- This half joins a toy puppy's left hind leg to its body and closes the leg over a one-way wheel.
- Datum: the wheel's contact with the floor. X rearward, Z up, distances inward from the leg's middle plane.
- Body: two shells that meet at Z 53, with a square opening of 10.1 mm at X −2. Behind it, 12.2 to 14.1 mm inward, a rib leaves a 7.7 mm wide gap. The flank, at its widest, lies 7.7 mm inward.
- Outer half: a peg at X 5, Z 20.5, 2.3 mm across at its tip, reaches 6.8 mm inward and carries the pawl. A 2.35 mm peg at X −2.2, Z 42 reaches 3 mm. A 7 mm tube meets the middle plane at X −2, Z 53.
- Wheel: 18 mm across, hub 10.6 mm wide, on a 2 mm pin at Z 9 that reaches 9 mm inward.
- Load: 70 N downward on the leg.
- Need: 100,000 a year.

A leg that a child pulls must not rely on glue at the body. I mould a 10 mm square stub on this half, with a groove in each side that leaves 7.6 mm. When the body shells close, their ribs fill the grooves: the stub can neither turn nor come out.

The material is ABS, which glues well to an ABS outer half. A 4.6 mm core keeps the stub from sinking as it cools. At the groove, 70 N at the leg's middle acts on a 12.1 mm lever, 0.85 N·m. On a section of 7.6 by 9.9 mm less the core that gives about 7 MPa.

The thigh is cut flat at 7.44 mm, so it clears the flank by 0.26 mm and the stub alone bears the load. Two 2.45 mm sockets take the outer half's pegs. The boss for the wheel's pin ends 5.45 mm from the middle plane, 0.15 mm clear of the hub. Walls are 1.6 mm, drawn sideways.

CAD program (CadQuery, mm):

```python
"""Left hind inner."""

import math
import cadquery as cq

WALL = 1.6  # all shells
SEAM = 53  # height of the body's seam, the shoulders and the hips
HIND_X, TRACK = 26.5, 59  # wheels
HIP_X = 24.5
WHEEL_R = 9
PAW = [(z, x0, x1, -w, w, 2.3, 2.3) for z, x0, x1, w in (
    (4.1, -3, 3, 2.5), (4.5, -8.3, 8.3, 7), (5.8, -12.4, 12.4, 10.4), (7.9, -14.2, 14.5, 12.1), (11.5, -14.8, 15.5, 12.8), (16, -14.2, 15.2, 12.3), (20, -12, 13.8, 10.5),
    (23, -8, 11.5, 7.8), (24.6, -2.5, 7, 4), (25, 1, 4, 1.3))]
HIND_SHIN = [(z, x0, x1, -w, w, 2.4, 2.4) for z, x0, x1, w in (
    (15, -4, 9, 6), (19, -6.8, 11.4, 8.3), (24, -7.5, 12, 9), (30, -7, 12, 8.5), (36, -5, 11.2, 6.8), (39, -3, 8.5, 4.8), (41, -1, 4, 2.4))]
THIGH = [(s, -w, w, -out, inner, 2.8, 2.4) for s, w, out, inner in (
    (-16.3, 1.3, 1, 0.8), (-15.7, 4, 3.2, 2.5), (-13, 7.6, 6, 4.8), (-7, 10.7, 8.2, 7.2), (1, 11.5, 8.9, 8.8), (8, 10.5, 8.1, 9), (13, 7.8, 6.1, 7.3),
    (15.7, 4, 3.2, 3.9), (16.3, 1.3, 1, 1.2))]
THIGH_X, THIGH_Z, THIGH_LEAN = -2.2, 49.2, -3  # thigh's middle and lean
STUB_X = HIP_X - HIND_X
BOSS = 4.6
STUB, STUB_GROOVE, STUB_CORE, STUB_RIB, STUB_Y = 10, 7.6, 4.6, 1.9, 15.4  # square stubs of the legs and the ribs that grip them
FLANK = 22
LEG_PEG, LEG_PEG_Z = 2.4, 42
SHAFT = 2
HUB_W = 10.6
RATCHET_ROOT = 7.3  # root radius of the teeth
PAWL_AT = (5, 20.5)
PAWL_L = 9
PAWL_BACK = 3.2
PAWL_LIFT = 14
UPRIGHT = cq.Location(cq.Plane.named("ZX"))  # rows rise in Z, the draw is along Y


def section(x, y0, y1, z0, z1, above, below, mid, slope, side):
    """The outline across X at x. Both halves lean in from mid by slope, the draft; side keeps one of them."""
    y, half, edges = (y0 + y1) / 2, (y1 - y0) / 2, []
    for way, high, power in ((1, z1 - mid, above), (-1, z0 - mid, below)):
        if side == -way:
            edges.append(cq.Edge.makeLine(cq.Vector(x, y0, mid), cq.Vector(x, y1, mid)))
            continue
        lean = min(slope * abs(high), 0.6 * half)
        turns = [k * math.pi / 200 for k in range(201)]
        rise = [abs(math.sin(t)) ** (2 / power) if 0 < k < 200 else 0 for k, t in enumerate(turns)]
        fine = [(y + (half - lean * r) * math.copysign(abs(math.cos(t)) ** (2 / power), math.cos(t)), mid + high * r) for t, r in zip(turns, rise)]
        run = [0]
        for a, b in zip(fine, fine[1:]):
            run.append(run[-1] + math.dist(a, b))
        spots = [(max(i for i, r in enumerate(run) if r <= s), s) for s in (run[-1] * k / 12 for k in range(1, 12))]
        points = [fine[0], *([a + (b - a) * (s - run[i]) / (run[i + 1] - run[i]) for a, b in zip(fine[i], fine[i + 1])] for i, s in spots), fine[-1]]
        ways = [cq.Vector(0, -lean, end * high).normalized() * (run[-1] / 12) for end in (1, -1)]
        edges.append(cq.Edge.makeSpline([cq.Vector(x, *p) for p in points], tangents=ways, parameters=list(range(13)), scale=False))
    return cq.Wire.assembleEdges(edges)


def even(rows, count):
    """Rows at even steps, on curves that pass through the given ones and never overshoot them."""
    steps = [math.hypot(b[0] - a[0], max(abs(v - u) for u, v in zip(a[1:5], b[1:5]))) for a, b in zip(rows, rows[1:])]
    rates = [[(v - u) / h for u, v in zip(a, b)] for a, b, h in zip(rows, rows[1:], steps)]
    slopes = [rates[0], *([2 * p * q / (p + q) if p * q > 0 else 0 for p, q in zip(a, b)] for a, b in zip(rates, rates[1:])), rates[-1]]
    out = []
    for i in range(count):
        s, k = i * sum(steps) / (count - 1), 0
        while k < len(steps) - 1 and s > steps[k]:
            s, k = s - steps[k], k + 1
        t, h = s / steps[k], steps[k]
        out.append([(1 + 2 * t) * (1 - t) ** 2 * a + t * (1 - t) ** 2 * h * p + t * t * (3 - 2 * t) * b + t * t * (t - 1) * h * q
                    for a, b, p, q in zip(rows[k], rows[k + 1], slopes[k], slopes[k + 1])])
    return out


def laid(rows, wall, count):
    """The rows of the outside, or of what lies a wall's thickness inside it."""
    if wall:
        fine, inner = even(rows, 400), []
        first, last = fine[0][0], fine[-1][0]
        for r in fine[::7]:
            x = first + wall + (r[0] - first) * (1 - 2 * wall / (last - first))
            near = [(q, math.sqrt(max(wall ** 2 - (q[0] - x) ** 2, 0))) for q in fine if abs(q[0] - x) <= wall + 1e-9]
            here = min(fine, key=lambda q: abs(q[0] - x))
            y0, z0 = (max(q[i] + d for q, d in near) for i in (1, 3))
            y1, z1 = (min(q[i] - d for q, d in near) for i in (2, 4))
            if min(y1 - y0, 2 * z1, -2 * z0) > 1:
                inner.append((x, y0, y1, z0, z1, *here[5:]))
        rows = inner
    return even(rows, count)


def body(rows, wall, side, at, count, draft=1.5):
    """A smooth solid through rows. With wall: the room inside it. side 1: what lies above the widest line."""
    rows = laid(rows, wall, count)
    near = [(rows[max(k - 1, 0)], rows[min(k + 1, len(rows) - 1)]) for k in range(len(rows))]
    mid = -0.4 if wall and side else 0
    steep = [min(math.hypot(1, max(abs(b[1] - a[1]), abs(b[2] - a[2])) / (b[0] - a[0])), 4) for a, b in near]
    wires = [section(*r, mid, math.tan(math.radians(draft)) * s, side).moved(at) for r, s in zip(rows, steep)]
    return cq.Workplane(obj=cq.Solid.makeLoft(wires))


def peg(p, start, end, d, draft=0.6):
    """A round post or hole along Y: d across at start, and wider by its draft toward end."""
    length = abs(end - start)
    return cq.Workplane(obj=cq.Solid.makeCone(
        d / 2, d / 2 + length * math.tan(math.radians(draft)), length, cq.Vector(p[0], start, p[1]), cq.Vector(0, end - start, 0)))


def polar(p, r, degrees):
    return (p[0] + r * math.cos(math.radians(degrees)), p[1] + r * math.sin(math.radians(degrees)))


def leg_bodies(wall=0, side=0):
    thigh_at = cq.Location(cq.Vector(THIGH_X, 0, THIGH_Z), cq.Vector(0, 1, 0), THIGH_LEAN) * UPRIGHT
    flank = TRACK / 2 - FLANK - 0.06 - wall
    beyond = cq.Workplane(origin=(-30, flank, 20)).box(70, 20 - flank, 60, centered=False)
    return [body(PAW, wall, side, UPRIGHT, 16), body(HIND_SHIN, wall, side, UPRIGHT, 10), body(THIGH, wall, side, thigh_at, 16).cut(beyond)]


def pawl_angle():
    """How the pawl is turned when it rests in a gap."""
    reach, r = math.dist(PAWL_AT, (0, WHEEL_R)), RATCHET_ROOT + 0.03
    up = math.degrees(math.atan2(PAWL_AT[1] - WHEEL_R, PAWL_AT[0]))
    return up - math.degrees(math.acos((reach ** 2 + PAWL_L ** 2 - r ** 2) / (2 * reach * PAWL_L)))


def pawl_stop():
    """Where a peg keeps the pawl from falling over when the toy is turned upside down.
    In a left leg the outer half's peg does this; the inner half's peg works only in the right leg, the mirror image."""
    off = PAWL_BACK + 1.05
    return polar(PAWL_AT, math.hypot(PAWL_L - 3, off), pawl_angle() - PAWL_LIFT + math.degrees(math.atan2(off, 3 - PAWL_L)))


def leg_half():
    """The inner half, with the sockets and the stub."""
    axle, knee, hip = (0, WHEEL_R), (THIGH_X, LEG_PEG_Z), (STUB_X, SEAM)
    stub_end = TRACK / 2 - STUB_Y
    gap = HUB_W / 2 + 0.15

    # outside and stub
    paw, shin, thigh = leg_bodies(side=1)
    stub = (
        cq.Workplane("ZX", origin=(STUB_X, 2, SEAM))
        .sketch().rect(STUB + 0.2, STUB + 0.2).vertices().fillet(0.5).finalize()
        .extrude(stub_end + 1.5 - 2, taper=0.8)
    )
    half = paw.union(shin).union(thigh).union(stub)

    # room inside
    for room in leg_bodies(WALL, 1):
        half = half.cut(room)

    # bosses, which end within the walls
    paw, shin, thigh = leg_bodies(WALL / 2)
    for_pawl = peg(PAWL_AT, gap, 14, BOSS).union(peg(pawl_stop(), 2.5, 14, 2))
    half = half.union(peg(axle, gap, 14, BOSS).union(for_pawl).intersect(paw))
    half = half.union(for_pawl.intersect(shin))
    half = half.union(peg(knee, 0, 10, BOSS).union(peg(hip, 0, 10, STUB_CORE + 2.4)).intersect(thigh))  # the tube carries the stub's load to both halves

    # wheel slot and shaft
    wheel_slot = cq.Workplane("ZX", origin=(0, -1, 7.6 / 2)).rect(7.6, 2 * 9.4).extrude(HUB_W / 2 + 0.4 + 1, taper=1)
    shaft = cq.Workplane("ZX", origin=(0, 0, WHEEL_R)).circle((SHAFT + 0.04) / 2).extrude(9.6)
    half = half.cut(wheel_slot).cut(shaft)

    # sockets, the stub's core and its grooves
    pawl_socket = cq.Workplane("ZX", origin=(PAWL_AT[0], 0, PAWL_AT[1])).circle((LEG_PEG + 0.05) / 2).extrude(7.2)
    knee_socket = cq.Workplane("ZX", origin=(knee[0], -1, knee[1])).circle((LEG_PEG + 0.05) / 2).extrude(5)
    stub_grooves = (
        cq.Workplane(origin=(STUB_X, stub_end - STUB_RIB / 2, SEAM))
        .rarray(40 + STUB_GROOVE / 2, 1, 2, 1)
        .box(40 - STUB_GROOVE / 2, STUB_RIB + 0.16, 12)
    )
    return half.cut(pawl_socket).cut(knee_socket).cut(peg(hip, stub_end + 0.2, 0, STUB_CORE)).cut(stub_grooves)


result = leg_half()
```
